This is the lower half of the housing for a drone's satellite receiver and compass, at the top of a thin mast in wind and rain. It stands on a 44 mm aluminium flange with two 2.6 mm holes, 19 mm either side of the centre; screws of 2.2 mm come up through them into the upper half. The receiver is a disc of 54 mm with holes at the same places, and parts on its underside need 1.5 mm of air. A 3.5 mm lead leaves at the front, 7 mm above the flange, where the halves meet. With the mast folded, the rim rests on a metal cover. It must not disturb radio or compass; 120 a year.

Metal round the receiver would screen its radio, and steel would disturb the compass, so the housing is plastic, and at 120 a year I print it in PA12.

It is a round dish, 67 mm across with a 1.5 mm wall. That leaves at least 4 mm round the receiver for its lead. The rim is rounded to 6 mm, so the folded mast rests on a smooth edge.

Two 6 mm bosses hold the receiver 3.5 mm above the flange, which is 2 mm clear of the dish's floor. Their 2.6 mm holes let the screws pass, so one pair clamps flange, base, receiver and upper half together.

The dish ends 7 mm up, at the middle of the lead. Half of a 3.6 mm hole lies in its edge, in a thickened gland with a short spout; the lead is laid in, plug and all, before the upper half closes over it.

Left dry, the flat edge and the loose lead would let rain creep in, and as the parts under the board need 1.5 mm of the 2 mm there, 0.5 mm of water can already wet them. So at assembly a bead of neutral-cure silicone goes on the edge and round the lead; it gives off no acid that would attack the receiver's copper. What condenses inside, or still creeps in, has a way out through a 3 mm drain hole in the floor, 25 mm behind the centre. There it is 1.5 mm clear of the flange and 1 mm short of the rim's rounding, on which the folded mast rests.

CAD program (OpenSCAD, mm):

```openscad
// Puck base. Its edge and the lead are sealed with neutral-cure silicone at assembly.

$fn = 192;
eps = 0.01;

TAPPING_CLEAR = 2.6;
PUCK_D = 67;
PUCK_H = 15;
PUCK_RIM_R = 6;
PUCK_SPLIT = 7;
PUCK_WALL = 1.5;
PUCK_SCREWS = 19;
PUCK_BOARD = [3.5, 1.2];
GPS_LEAD_D = 3.5;
PUCK_DRAIN_D = 3;
PUCK_DRAIN_Y = 25;  // behind the flange, in the flat of the floor

PUCK_HOLES = [for (s = [1, -1]) [s * PUCK_SCREWS, 0]];

module puck_section(wall) {
    r = PUCK_D / 2 - wall;
    rim = PUCK_RIM_R - wall;
    top = PUCK_SPLIT + 1;
    steps = 24;
    polygon(concat(
        [[0, wall]],
        [for (i = [0 : steps])
            let (a = -90 + 90 * i / steps)
            [r - rim + rim * cos(a), wall + rim + rim * sin(a)]],
        [[r, top], [0, top]]
    ));
}

module rounded_rectangle(size, r) {
    offset(r) square([size[0] - 2 * r, size[1] - 2 * r], center = true);
}

module puck_half() {
    difference() {
        union() {
            rotate_extrude() puck_section(0);
            // the lead's gland
            translate([0, -PUCK_D / 2 - 0.5 + 8, PUCK_SPLIT - 0.2])
                rotate([90, 0, 0])
                    linear_extrude(8) rounded_rectangle([22, 10], 3);
            translate([0, -PUCK_D / 2, PUCK_SPLIT])
                rotate([90, 0, 0]) cylinder(d = 9, h = 4);
        }
        rotate_extrude() puck_section(PUCK_WALL);
        translate([-PUCK_D, -PUCK_D, PUCK_SPLIT])
            cube([2 * PUCK_D, 2 * PUCK_D, PUCK_H]);
        translate([0, -PUCK_D / 4, PUCK_SPLIT])
            rotate([90, 0, 0]) cylinder(d = GPS_LEAD_D + 0.1, h = PUCK_D);
    }
}

difference() {
    union() {
        puck_half();
        for (p = PUCK_HOLES)
            translate([p[0], p[1], 1]) cylinder(d = 6, h = PUCK_BOARD[0] - 1);
    }
    for (p = PUCK_HOLES)
        translate([p[0], p[1], -eps]) cylinder(d = TAPPING_CLEAR, h = PUCK_H);
    translate([0, PUCK_DRAIN_Y, -eps]) cylinder(d = PUCK_DRAIN_D, h = PUCK_SPLIT);
}
```
